Design the block that joins a hot soldering barrel to a ball carriage. Heights run from the flange plate under the block, depths from the barrel's axis.

- Barrel: 13.97 mm across, hanging by a 15.6 mm rim at height 34. A 5 mm long flat on its left, 6.4 mm from the axis at height 8, takes an M4 set screw.
- Carriage: face 9.8 mm behind, 20 mm wide; M3 threads 3 mm deep, 15 mm apart across and 10 along, centred at height 21.
- Flange plate: two M3 screws from below, at radius 11.8 mm, 38 degrees behind left and right, reaching 4.5 mm in.
- Cover: 25 mm wide inside, its front 8.6 mm ahead; M2.5 screws each side, 7.3 mm behind, at heights 10.3 and 31.3.

The tip, 76 mm below, runs at 450 °C and takes 25 N knocks. The carriage may reach 80 °C. We need 400 a year.

Heat and alignment decide this block. Stainless steel 303 conducts about a tenth as well as aluminium, and still mills and reams cleanly.

Two rings, 12.8 and 4.8 mm high, are reamed in line to 14 mm. Their outer ends lie 34 mm apart, so 0.03 mm of play moves the tip, 93 mm below their middle, by only 0.03 × 93 / 34 = 0.08 mm to either side. The barrel's rim rests on the upper ring, and the set screw's thread is in the taller one.

The open window between the rings lets the carriage's M3 screws go in from the front before the barrel does. Their heads bear on a web 2.5 mm thick. A seat 0.7 mm deep and 20.05 mm wide fits over the carriage and squares the block with it. The rings are 24.4 mm wide, narrower than the 25 mm ribs behind, so the cover touches only the ribs.

The model, in FreeCAD:

```python
"""Iron holder.

The block stands on the flange plate at z = 0, with +y behind. Sizes that end in _Z, and COVER_SCREWS, run up from the tip, 76 mm lower.
"""

import math

import FreeCAD as App
import Part
from FreeCAD import Vector

BREAK = 0.3  # broken edges and small lead-ins
POINT = math.tan(math.radians(31))  # depth of a drill's point for each mm of radius
PITCH = {2: 0.4, 2.5: 0.45, 3: 0.5, 4: 0.7}
CLEAR = {2: 2.2, 2.5: 2.9, 3: 3.4, 4: 4.5}
CARRIAGE_W = 20
CARRIAGE_Z = 97
CARRIAGE_HOLES = (15, 10)
FLANGE_Z = 72.5
FLANGE_T = 3.5
LOCK_R, LOCK_ANGLE, LOCK_THREAD = 11.8, 38, 5.3  # its two screws in the holder
SLIDE_W = 25
HOLDER_Z = FLANGE_Z + FLANGE_T
HOLDER_FRONT, HOLDER_BACK, HOLDER_CORNER = 8.3, 10.5, 1.5
HOLDER_H, WINDOW_Z = 34, (88.8, 105.2)  # two rings, reamed in line, hold the barrel; the carriage's screws lie in the window between them
RIB_Y, WEB_Y, CHANNEL_W, CHANNEL_R = 4.8, 7.3, 21.2, 2.5  # the window's floor
CARRIAGE_Y, CARRIAGE_SEAT_W = 9.8, CARRIAGE_W + 0.05  # this seat squares the iron with the rail
SET_Z = 84
COVER_PLAY = 0.3  # the cover bears only on the ribs
RING_W = SLIDE_W - 2 * COVER_PLAY
COVER_SCREW_Y, COVER_SCREWS = 7.3, (86.3, 107.3)
COVER_THREAD = 5
BARREL_D = 14
X, Y, Z = Vector(1, 0, 0), Vector(0, 1, 0), Vector(0, 0, 1)


def polar(r, angle):
    return r * math.cos(math.radians(angle)), r * math.sin(math.radians(angle))


LOCK_HOLES = [polar(LOCK_R, LOCK_ANGLE), polar(LOCK_R, 180 - LOCK_ANGLE)]
SLIDE_HOLES = [(x * CARRIAGE_HOLES[0] / 2, CARRIAGE_Z + z * CARRIAGE_HOLES[1] / 2) for z in (-1, 1) for x in (-1, 1)]


def bore(d, depth, point, inward, lead=BREAK):
    """A flat-ended hole inward from point, with a lead-in."""
    hole = Part.makeCylinder(d / 2, depth, point, inward)
    return hole.fuse(Part.makeCone(d / 2 + lead, d / 2, lead, point, inward))


def drilled_depth(d, thread):
    return round(thread + 1.7 * PITCH[d], 1)


def blind_thread(d, thread, point, inward):
    """A tapped hole inward from point, which ends in the tap drill's point."""
    core, depth = d - PITCH[d], drilled_depth(d, thread)
    tapped = Part.makeCylinder(d / 2, thread, point, inward)
    drilled = Part.makeCylinder(core / 2, depth - thread, point + inward * thread, inward)
    tip = Part.makeCone(core / 2, 0, POINT * core / 2, point + inward * depth, inward)
    return tapped.multiFuse([drilled, tip])


window, sill = WINDOW_Z[1] - WINDOW_Z[0], WINDOW_Z[0] - HOLDER_Z

ring = Part.Face(Part.makePolygon([
    Vector(-RING_W / 2, RIB_Y, 0),
    Vector(-RING_W / 2, -HOLDER_FRONT + HOLDER_CORNER, 0),
    Vector(-RING_W / 2 + HOLDER_CORNER, -HOLDER_FRONT, 0),
    Vector(RING_W / 2 - HOLDER_CORNER, -HOLDER_FRONT, 0),
    Vector(RING_W / 2, -HOLDER_FRONT + HOLDER_CORNER, 0),
    Vector(RING_W / 2, RIB_Y, 0),
    Vector(-RING_W / 2, RIB_Y, 0),
]))
holder = ring.extrude(Z * HOLDER_H)
holder = holder.cut(Part.makeBox(SLIDE_W, HOLDER_FRONT + RIB_Y, window, Vector(-SLIDE_W / 2, -HOLDER_FRONT, sill)))
holder = holder.fuse(Part.makeBox(SLIDE_W, HOLDER_BACK - RIB_Y, HOLDER_H, Vector(-SLIDE_W / 2, RIB_Y, 0))).removeSplitter()

channel = Part.makeBox(CHANNEL_W, WEB_Y - RIB_Y, window, Vector(-CHANNEL_W / 2, RIB_Y, sill))
channel = channel.makeFillet(CHANNEL_R, [e for e in channel.Edges if e.BoundBox.YLength > 1])
holder = holder.cut(channel)
holder = holder.cut(Part.makeBox(CARRIAGE_SEAT_W, HOLDER_BACK - CARRIAGE_Y, HOLDER_H, Vector(-CARRIAGE_SEAT_W / 2, CARRIAGE_Y, 0)))

holder = holder.cut(bore(BARREL_D, HOLDER_H, Vector(0, 0, HOLDER_H), -Z))
for x, y in LOCK_HOLES:
    holder = holder.cut(blind_thread(3, LOCK_THREAD, Vector(x, y, 0), Z))
for x, z in SLIDE_HOLES:
    holder = holder.cut(Part.makeCylinder(CLEAR[3] / 2, CARRIAGE_Y - WEB_Y, Vector(x, WEB_Y, z - HOLDER_Z), Y))
for x in (-1, 1):
    for z in COVER_SCREWS:
        holder = holder.cut(blind_thread(2.5, COVER_THREAD, Vector(x * SLIDE_W / 2, COVER_SCREW_Y, z - HOLDER_Z), X * -x))
holder = holder.cut(Part.makeCylinder(4 / 2, SLIDE_W / 2, Vector(-SLIDE_W / 2, 0, SET_Z - HOLDER_Z), X))

result = holder.removeSplitter()
Part.show(result)
```
